Design the part that joins a small gear motor to the lead screw of one prosthetic finger. Datum: screw axis and the front face, toward the finger.

- Motor: its face is 14 mm behind the datum. The gearbox is 12 x 10 mm and 9 mm long, with a 4 mm boss and two M1.6 threads 9 mm apart along the 12 mm side. The can behind it needs no support.
- Screw: its collar runs between two thrust bearings, 10 mm outside and 4 mm thick, with a 2 mm rubber ring behind. The stack is 11.3 mm long, starts at the front face and must slide in by hand.
- A flat plate closes the front. Two M2 screws, 3.4 mm either side of the axis and 9.3 mm toward the back of the hand, draw this part, plate and finger housing together.
- Load: 75 N backward on the rubber ring when the finger opens, plus knocks; motor torque 0.025 N·m.
- The next finger's drive is 18 mm away.
- Palm: a fixed ledge, 23.15 mm behind the datum, stands behind this part's rear edge on the palm side, 6.2 to 7.3 mm from the axis.
- Yearly need: 600.

With the palm's ledge behind it, a 75 N push and a small torque are light work for nylon, so this is a printed PA12 sleeve. Only the bearing seat needs accuracy: it is bored to 10.05 mm, 11.3 mm deep, so that the bearings slide in.

- The sleeve is 12.6 mm wide, which leaves about 1.3 mm of wall beside the bearings and ample room to the next drive.
- A 2.7 mm wall between rubber ring and motor takes the push. The motor's screw heads sit on 1.6 mm of it.
- Two 2.8 mm channels run along the bearing bore, so the M1.6 screws and their key go in from the front.
- The rear pocket is 12.3 x 10.3 mm and 9 mm deep. It holds just the gearbox and keeps it from turning.
- The front flange is 3.2 mm thick and reaches toward the back of the hand to take the two M2 screws.
- These screws sit 9.3 mm off the line of the push. On them alone the flange would carry 75 x 9.3 = 700 N·mm on a section of 14 mm³ at its holes: 50 MPa, at which PA12 breaks. In the hand the sleeve's rear edge meets the palm's ledge after 0.15 mm, and the ledge, 7.3 mm beyond the axis, takes 75 x 9.3 / 16.6 = 42 N of the push. So never drive the finger against its open stop while the drive is out of the palm.

The model, in CadQuery:

```python
"""Motor housing. The origin is on the finger's knuckle axis: the front face lies at z = -36 and the screw axis at y = -3; z points toward the finger, y toward the back of the hand."""

import cadquery as cq

PLAY = 0.15  # on each side of the gearbox in its pocket
BUSH_OD = 4.5
MOTOR_W = 12
MOTOR_H = 10
MOTOR_SCREWS = 9
MOTOR_WALL = 1.6
MOTOR_SCREW_ROOM = 2.8
BEARING_OD = 10
BEARING_W = 4
SCREW_Y = -3
KEY_PLAY = 0.05
HOUSING_END = -35
LUG_X = 3.4
LUG_Y = 6.3
LUG_BACK = 8.8
LUG_T = 3.2
THRUST_T = 1
BEARING_TOP = HOUSING_END - THRUST_T
BEARING_Z = BEARING_TOP - BEARING_W
COLLAR_Z = (BEARING_Z - 1.5, BEARING_Z)
BUFFER_Z = (-47.3, COLLAR_Z[0] - BEARING_W)
MOTOR_Z, SLEEVE_END, SLEEVE_WALL = -50, -59, 1.3
SLEEVE_HALF, SLEEVE_FRONT = MOTOR_H / 2 + SLEEVE_WALL, SCREW_Y - MOTOR_W / 2 - SLEEVE_WALL
M2_CLEAR = 2.2

# The face that motor housing, thrust plate and knuckle housing share.
flange = (
    cq.Workplane("XY", origin=(0, (SLEEVE_FRONT + LUG_BACK) / 2, BEARING_TOP))
    .rect(2 * SLEEVE_HALF, LUG_BACK - SLEEVE_FRONT)
    .extrude(-LUG_T)
    .edges("|Z")
    .fillet(1.5)
    .faces(">Z")
    .workplane(origin=(0, 0, BEARING_TOP))
    .pushPoints([(LUG_X, LUG_Y), (-LUG_X, LUG_Y)])
    .hole(M2_CLEAR)
)

sleeve = (
    cq.Workplane("XY", origin=(0, SCREW_Y, BEARING_TOP))
    .rect(2 * SLEEVE_HALF, MOTOR_W + 2 * SLEEVE_WALL)
    .extrude(SLEEVE_END - BEARING_TOP)
    .edges("|Z")
    .fillet(1.5)
)

motor_pocket = (
    cq.Workplane("XY", origin=(0, SCREW_Y, SLEEVE_END))
    .rect(MOTOR_H + 2 * PLAY, MOTOR_W + 2 * PLAY)
    .extrude(MOTOR_Z - SLEEVE_END)
)

housing = flange.union(sleeve).cut(motor_pocket)

# Bearing bore, with a chamfer on its mouth
housing = (
    housing.faces(">Z")
    .workplane(origin=(0, SCREW_Y, BEARING_TOP))
    .hole(BEARING_OD + KEY_PLAY, BEARING_TOP - BUFFER_Z[0])
    .faces(">Z")
    .edges(cq.selectors.RadiusNthSelector(-1))
    .chamfer(0.3 - KEY_PLAY / 2)
)

# Holes for the boss and the two screws of the gear motor
motor_screws = [(0, -MOTOR_SCREWS / 2), (0, MOTOR_SCREWS / 2)]
seat = cq.Workplane("XY", origin=(0, SCREW_Y, MOTOR_Z))
boss_hole = seat.circle(BUSH_OD / 2).extrude(BEARING_TOP - MOTOR_Z)
screw_holes = seat.pushPoints(motor_screws).circle(1.8 / 2).extrude(BEARING_TOP - MOTOR_Z)
screw_room = (
    seat.workplane(offset=MOTOR_WALL)
    .pushPoints(motor_screws)
    .circle(MOTOR_SCREW_ROOM / 2)
    .extrude(BEARING_TOP - MOTOR_Z - MOTOR_WALL)
)

result = housing.cut(boss_hole).cut(screw_holes).cut(screw_room)
```
